This plate closes the geared end of a winch drum and carries torque from the gear to the barrel.

- Barrel: 304 tube, 50 mm outside, 30 mm bore, welded on all round. Hub: 304 tube, 22 mm outside, passing through and also welded. The other end of the barrel is closed as well.
- Gear: a hardened ring, 138.6 mm over its teeth, with a 94 mm bore. It lies flat on the outer face and is held by six 5 mm rivets on a 55 mm radius.
- A pinion's 26 mm hub turns beside the flange's edge, with its axis 84 mm from the drum's.
- The 5 mm wire rope on the barrel side must not reach the gear teeth.
- Torque: 220 N m at proof load.
- Outdoors, in salt spray; 6,000 a year.

Welding to 304 tubes settles the material. The plate is flat 2 mm sheet, so one press stroke pierces and blanks it.

Its diameter is caught between two neighbours. At 139 mm it just covers the 138.6 mm gear, so rope can't climb into the teeth, and it clears the pinion's hub by 1.5 mm.

The six rivets share 220 N m at 55 mm, which is 670 N each. They alone centre the gear, so they also take the push on its teeth: 220 N m at the 67.5 mm pitch radius and a 20° pressure angle is 3.5 kN, or 580 N each. Where the two line up, a rivet carries 1,250 N. On 5 mm of diameter and 2 mm of sheet that bears 125 MPa, against a yield strength of about 205 MPa for 304, so 2 mm is enough. Their holes are 5.1 mm.

The barrel would be sealed by its welds, and hot air has to get out. A 4.5 mm vent sits 16.5 mm from the axis. Most of it lies over the barrel's wall, and only a crescent 0.75 mm deep opens into the bore, so the welder must keep it clear.

The model, in CadQuery:

```python
"""Gear flange."""

import cadquery as cq

RIVET_HOLE = 5.1
RIVET_R = 55
RIVETS = 6
FLANGE_T = 2
GEAR_FLANGE_D, VENT_D, VENT_R = 139, 4.5, 16.5
HUB_HOLE = 22.2


def make_ring(d, bore, length):
    """A flat ring, standing on z = 0."""
    return cq.Workplane("XY").circle(d / 2).circle(bore / 2).extrude(length)


flange = (
    make_ring(GEAR_FLANGE_D, HUB_HOLE, FLANGE_T)
    .faces(">Z")
    .workplane(origin=(0, 0, FLANGE_T))
    .polarArray(RIVET_R, 0, 360, RIVETS)
    .hole(RIVET_HOLE)
    .faces(">Z")
    .workplane(origin=(0, 0, FLANGE_T))
    .pushPoints([(VENT_R, 0)])  # vents the welded barrel
    .hole(VENT_D)
)

result = flange
```
